- Holds a rubber grommet down in the back of a metal connector shell. Fitted once, by pressing in.
- Depths are from the shell's rear rim.
- Shell: 36.1 mm bore to 1.2 mm deep, then a groove of 36.9 mm down to 3 mm.
- Grommet: 35 mm shoulder, free at 2.4 mm deep, to be held at 2.8 mm; its 32.5 mm body passes through the ring and out at the back.
- The ring may not stand out of the rim.
- Its colour tells the harness maker which insulation sizes the grommet takes.
- Outdoors, -55 to 125 °C.
- 50,000 a year.

A snap fit needs a material that gives a little and keeps its grip at 125 °C, so the ring is injection moulded in green PPSU. The barb is 36.7 mm across and passes the 36.1 mm rim, which squeezes the ring by 0.6/36.7, or 1.6%. It then catches 0.3 mm per side. A 1 mm lead-in cone below the barb starts it into the bore.

The bore is 32.6 mm, just over the grommet's body, and the top is 35.9 mm across, which gives a wall of about 1.65 mm. At 2.6 mm high, the ring ends 0.2 mm below the rim. A flat on one side, 0.5 mm deep at the barb, leaves room for the gate's stub.

CAD program (FreeCAD, mm):

```python
"""Green ring. Z = 0 is its inner face, 2.8 mm deep in the shell, and +Z points out at the back.

CATCH_TOP and GREEN_Z are heights from the shell's nose, which is 38 mm from its rear rim.
"""

from math import radians, tan
import FreeCAD as App
import Part
from FreeCAD import Vector

DRAFT = 1
SLOPE = tan(radians(DRAFT))
CATCH_TOP = 36.8
GATE_FLAT = 0.5
GREEN_BORE, GREEN_TOP_D, GREEN_H = 32.6, 35.9, 2.6
GREEN_D, GREEN_Z, GREEN_LEAD = 36.7, 35.2, 1  # its barb lies under the shell's rim

bore, top, barb = GREEN_BORE / 2, GREEN_TOP_D / 2, CATCH_TOP - GREEN_Z
points = [(bore, 0), (top, 0), (GREEN_D / 2, GREEN_LEAD), (GREEN_D / 2, barb), (top, barb),
          (top, GREEN_H), (bore + GREEN_H * SLOPE, GREEN_H), (bore, 0)]
profile = Part.Face(Part.makePolygon([Vector(x, 0, z) for x, z in points]))
ring = profile.revolve(Vector(0, 0, 0), Vector(0, 0, 1), 360)
gate = Part.makeBox(2 * GATE_FLAT, GREEN_D, 4 * GREEN_H,
                    Vector(-GREEN_D / 2 - GATE_FLAT, -GREEN_D / 2, -2 * GREEN_H))

result = ring.cut(gate)
Part.show(result)
```
